Off its rail, a ball carriage would lose its lower rows of balls. This part holds one of them in. y is from the rail's centre, z from a plane 4.6 mm above the bed.
- Balls: 3.969 mm, centres at y 10, z 7.2; the raceway's upper edge is at 10.3, 9.29.
- Steel leg: face at y 9.5, with a dovetail groove at z 3, 1.3 wide at its neck, 2.5 at its floor and 0.9 deep, open at both ends.
- The leg is 66 mm long, and end caps close both ends.
- Rail: waist face at y 6.5 from z 2.4 to 5.6, sloping outward above and below; no contact.
- A seal lip flexes below z 1.4.
- Someone may push a ball with 10 N anywhere along the row. On the rail, the balls run clear.
- 120,000 a year.

A strip fixed only at its ends would bow in the middle and let a ball out, so this one is held along its whole length by a dovetail that slides into the leg. It is moulded in glass-filled polyamide for stiffness.

The back stands 0.1 mm off the leg. Six small ribs, 12 mm apart, reach 0.05 mm past the leg's face; they crush on entry and pull the dovetail tight against its flanks. The ends of the dovetail are rounded to start it in the groove.

On the rail side, the part follows the rail's shape at 0.3 mm, which leaves 2.6 mm of plastic at the waist. The top is hollowed to a 2.1 mm radius about the ball centres: 0.12 mm clear of a running ball, with a slot of 3.56 mm, 0.41 less than a ball. It stops at z 1.5, above the seal lip. At 65.5 mm long, it cannot jam between the caps.

The model, in CadQuery:

```python
"""Lower retainer. Its dovetail holds it to the leg over its whole length, without play; the caps stop it sliding out."""

from math import sqrt
import cadquery as cq

RAIL_W = 20
WAIST_Y, WAIST_TOP, WAIST_FOOT = 6.5, 5.6, 2.4
RAIL_GAP = 0.3  # room round the rail
BALL_D = 3.969  # 5/32 inch, picked in steps of 0.002 to set the preload
ROW_Y, LOWER_Z = RAIL_W / 2, 7.2  # loaded rows
BLOCK_L = 66
LEG_Y = 9.5
KEY_Z, KEY = 3, (1.3, 2.5, 0.9)  # the lower retainer's dovetail: neck, head, depth
DOVETAIL_R = 0.2  # rounds the corners of the dovetail's head
PLAY = 0.1
END_PLAY = 0.25
LOWER_KEEP_R = 2.1
RIBS, RIB_PITCH, RIB_R, RIB_CRUSH = 6, 12, 0.6, 0.05  # crush ribs draw the lower retainer's dovetail tight
LOWER_FOOT = 1.5  # retainers and caps leave room under this height for the side seal's lip to lift
RETAINER_L = BLOCK_L - 2 * END_PLAY


def both(*points):
    """Points of one side and their mirror images, in order round the section."""
    return [*points, *((-y, z) for y, z in reversed(points))]


def dovetail(neck, head, depth):
    """Widens upward from its neck on the origin, and runs on a little below."""
    flare = (head - neck) / 2 / depth
    points = both((neck / 2 - flare * DOVETAIL_R, -DOVETAIL_R), (head / 2, depth))
    return cq.Sketch().polygon([*points, points[0]]).vertices(">Y").fillet(DOVETAIL_R).reset()


key, back = dovetail(*KEY), LEG_Y - PLAY
r = BALL_D / 2 - RAIL_GAP
chord, waist, shift = sqrt(r * r - RAIL_GAP * RAIL_GAP), WAIST_Y + RAIL_GAP, 0.4 * RAIL_GAP

body = (
    cq.Workplane("YZ")
    .polyline([
        (waist, WAIST_TOP - shift),
        (waist, WAIST_FOOT + shift),
        (waist + WAIST_FOOT + shift - LOWER_FOOT, LOWER_FOOT),
        (back, LOWER_FOOT),
        (back, LOWER_Z),
        (ROW_Y - chord, LOWER_Z - RAIL_GAP),
    ])
    .close()
    .extrude(BLOCK_L / 2, both=True)
)
balls = cq.Workplane("YZ").center(ROW_Y, LOWER_Z).circle(LOWER_KEEP_R).extrude(BLOCK_L, both=True)
tongue = (
    cq.Workplane("YZ")
    .placeSketch(key.moved(cq.Location((LEG_Y, KEY_Z, 0), (0, 0, 1), -90)))
    .extrude(BLOCK_L / 2, both=True)
)
# keeps the dovetail off its floor, and rounds its ends to lead it in
envelope = (
    cq.Workplane("XY")
    .rect(RETAINER_L, 2 * (back + KEY[2]))
    .extrude(LOWER_Z)
    .edges("|Z")
    .fillet(KEY[2] - PLAY)
)
ribs = (
    cq.Workplane("XY", origin=(0, LEG_Y + RIB_CRUSH - RIB_R, LOWER_FOOT))
    .rarray(RIB_PITCH, 1, RIBS, 1)
    .circle(RIB_R)
    .extrude(2 * (KEY_Z - LOWER_FOOT))
)

result = body.cut(balls).union(tongue).intersect(envelope).union(ribs)
```
